- One of two clips that hang a robot vacuum's floating mop plate under its bin. Owners pull the mop off by hand.
- Datum: axis of the bin's stud; heights above the floor; mm.
- Stud: 8 across, from 20 (the bin's underside) down to 15.
- Mop plate: top at 4.5. Two posts, 4.9 to 5.1 across, stand 10 ahead of and 10 behind the axis and end at 14.6. A washer 8 across is screwed onto each.
- The plate must float 2.5 up and 1.5 down from there.
- Spring on the axis: 8 outside, 7.1 inside, 6.6 long when fitted, 1.3 N.
- Room: 8 to either side of the axis, where the clip passes the chassis.
- Wet, with detergent. 60,000 a year.

Acetal suits both jobs here: it springs back after each removal, and the posts slide in it wet without grease.

A collar split by two crossed slots gives four fingers, 6.9 mm long and about 1.5 mm thick. Their bore is 7.75 mm, so each finger is pushed out 0.125 mm by the stud. The stud's end bears close to the fingers' roots, so the grip may be stiff, and the pull-off force is to be tested.

A 2 mm plate, 11.1 to 13.1 mm above the floor, joins the collar to two sleeves. The sleeves' ends are the stops. They reach down to 7.0, so the mop plate meets them after rising 2.5 mm. The washers land on the clip's top after a drop of 1.5 mm. The sleeves are bored to about 5.5 mm, loose enough for the plate to tilt a little with the floor. A 6.7 mm peg centres the spring.

The part in FreeCAD (millimetres):

```python
"""Mop clip. At its height above the floor. Four fingers grip a stud of the bin, and the carrier's posts slide in its sleeves"""

import math
import FreeCAD as App
import Part
from FreeCAD import Vector

SIDES = (1, -1)  # behind and ahead of the axis; the robot's nose points to -Y
DRAFT = 0.6  # degrees, on every hidden wall
LEAD = 0.4  # lead-in chamfers
SEAT_L = 4.5  # of a moulded seat
SCREW, SMALL_SCREW = 2.9, 2.2  # ISO 1478 tapping threads
BOSS = {SCREW: 6.2, SMALL_SCREW: 5}


def sin(angle):
    return math.sin(math.radians(angle))


def cos(angle):
    return math.cos(math.radians(angle))


def tan(angle):
    return math.tan(math.radians(angle))


def polar(length, angle, start=(0, 0)):
    return start[0] + length * cos(angle), start[1] + length * sin(angle)


BIN_Z = 20
MOP_T = 2.5
CLOTH_T = 2
MOP_RISE = 2.5
MOP_TOP = CLOTH_T + MOP_T
STUD_D = 8
STUD_GRIP = 0.25
CLIP_Z = 11.1
CLIP_TOP = 13.1
CLIP_REACH = 10
CLIP_SLEEVE = 8.6


def belt(z, *circles):
    """The outline of a band laid anticlockwise round circles (place, radius)."""
    pairs = list(zip(circles, circles[1:] + circles[:1]))
    normals = [math.degrees(math.atan2(b[1] - a[1], b[0] - a[0]) - math.acos((ra - rb) / math.dist(a, b))) for (a, ra), (b, rb) in pairs]
    edges = []
    for ((a, ra), (b, rb)), before, after in zip(pairs, normals[-1:] + normals, normals):
        angles = (before, before + (after - before) % 360 / 2, after)
        start, middle, end = [Vector(*polar(ra, angle, a), z) for angle in angles]
        edges.append(Part.Arc(start, middle, end).toShape())
        edges.append(Part.LineSegment(end, Vector(*polar(rb, after, b), z)).toShape())
    return Part.Face(Part.Wire(edges))


def taper(d, z0, z1, draft=DRAFT, place=(0, 0)):
    """A round boss or hole, d across at z0; it narrows toward z1."""
    height, way = abs(z1 - z0), math.copysign(1, z1 - z0)
    return Part.makeCone(d / 2, d / 2 - height * tan(draft), height, Vector(*place, z0), Vector(0, 0, way))


MOP_SPRING_D = 8

posts = [(0, s * CLIP_REACH) for s in SIDES]
waist = ((0, 0), STUD_D / 2 + 1.8)
plate = belt(CLIP_Z, (posts[1], CLIP_SLEEVE / 2), waist, (posts[0], CLIP_SLEEVE / 2), waist).extrude(Vector(0, 0, CLIP_TOP - CLIP_Z))

# spring peg, with a lead-in at its tip
peg_r, peg_h, peg_lead = (MOP_SPRING_D - 1.3) / 2, 1.2, 0.3
tip_r = peg_r - peg_h * tan(DRAFT)
peg_z = CLIP_Z - peg_h
peg = Part.makeCone(tip_r, peg_r, peg_h - peg_lead, Vector(0, 0, peg_z + peg_lead))
peg_tip = Part.makeCone(tip_r - peg_lead, tip_r, peg_lead, Vector(0, 0, peg_z))

# fingers: a slotted socket for the stud
seat_r = (STUD_D - STUD_GRIP) / 2
seat = Part.makeCylinder(seat_r, SEAT_L, Vector(0, 0, BIN_Z - SEAT_L))
mouth = Part.makeCone(seat_r, seat_r + LEAD, LEAD, Vector(0, 0, BIN_Z - LEAD))
relief = taper(STUD_D - STUD_GRIP, BIN_Z - SEAT_L, CLIP_TOP, 1)

slot_l, slot_w = STUD_D + 6, 1.5
top_y = slot_w / 2
foot_y = top_y - (BIN_Z - CLIP_TOP) * tan(DRAFT)
profile = Part.makePolygon([
    Vector(-slot_l / 2, -foot_y, CLIP_TOP),
    Vector(-slot_l / 2, foot_y, CLIP_TOP),
    Vector(-slot_l / 2, top_y, BIN_Z),
    Vector(-slot_l / 2, -top_y, BIN_Z),
    Vector(-slot_l / 2, -foot_y, CLIP_TOP),
])
slot = Part.Face(profile).extrude(Vector(slot_l, 0, 0))
cross_slot = slot.copy()
cross_slot.rotate(Vector(0, 0, 0), Vector(0, 0, 1), 90)

fingers = taper(STUD_D + 2.9, CLIP_TOP, BIN_Z)
for tool in (seat, mouth, relief, slot, cross_slot):
    fingers = fingers.cut(tool)
fingers.rotate(Vector(0, 0, 0), Vector(0, 0, 1), 45)

# sleeves for the carrier's posts
sleeves = [taper(CLIP_SLEEVE - 0.2, CLIP_Z, MOP_TOP + MOP_RISE, place=post) for post in posts]
bores = [taper(BOSS[SMALL_SCREW] + 0.6, CLIP_TOP, MOP_TOP + MOP_RISE, place=post) for post in posts]

clip = plate.multiFuse([peg, peg_tip, fingers] + sleeves)
for bore in bores:
    clip = clip.cut(bore)

result = clip.removeSplitter()
Part.show(result)
```
